A removable sensor mast is screwed to two upright tube posts at four points. This piece is the fixed half of each point.

- The post is a steel tube, 60 mm wide and 40 mm deep, with a 3 mm wall; the piece joins its outer side.
- The mast's upright passes 45 mm out from that side and must not be touched.
- The mast brings a lug 8 mm thick and 80 mm high, with two wide holes one above the other, 44 mm apart and 21 mm out from the post. It is fitted from behind with M8 × 20 screws and 1.6 mm washers.
- The lug's front face lies 7.5 mm behind the post's middle.
- Load at each point: about 375 N fore and aft, from a hand pulling at the mast's top.
- The mast comes off for transport; 800 a year.

A 3 mm tube wall is too thin for a good M8 thread, so the thread goes into a solid block beside the post. It is S235, laser-cut from 15 mm plate and welded to the tube's side.

The thickness follows from the screw. After washer and lug, 10.4 mm of the M8 × 20 is left, and 15 mm takes it all without a nut. Centred on the post's depth, the same thickness puts the rear face 7.5 mm behind the middle, where the lug needs it.

The block is 42 mm wide, which leaves 3 mm to the mast's upright for the scatter of two weldments. At 80 mm high it backs the lug's full height. The load hardly matters: it comes in at the middle of the mast's 10 mm upright, 50 mm out from the post, and 375 N × 50 mm on a section of 80 × 15 mm gives under 7 MPa at the post.

The model, in CadQuery:

```python
"""Ladder block."""

import cadquery as cq

SIDES = (1, -1)
BLOCK_W = 42
BLOCK_T = 15
BLOCK_H = 80
BLOCK_HOLES = 44
LADDER_HOLES = [(0, s * BLOCK_HOLES / 2) for s in SIDES]


block = (
    cq.Workplane("XZ")
    .rect(BLOCK_W, BLOCK_H)
    .pushPoints(LADDER_HOLES)
    .circle(8 / 2)
    .extrude(BLOCK_T / 2, both=True)
)

result = block
```
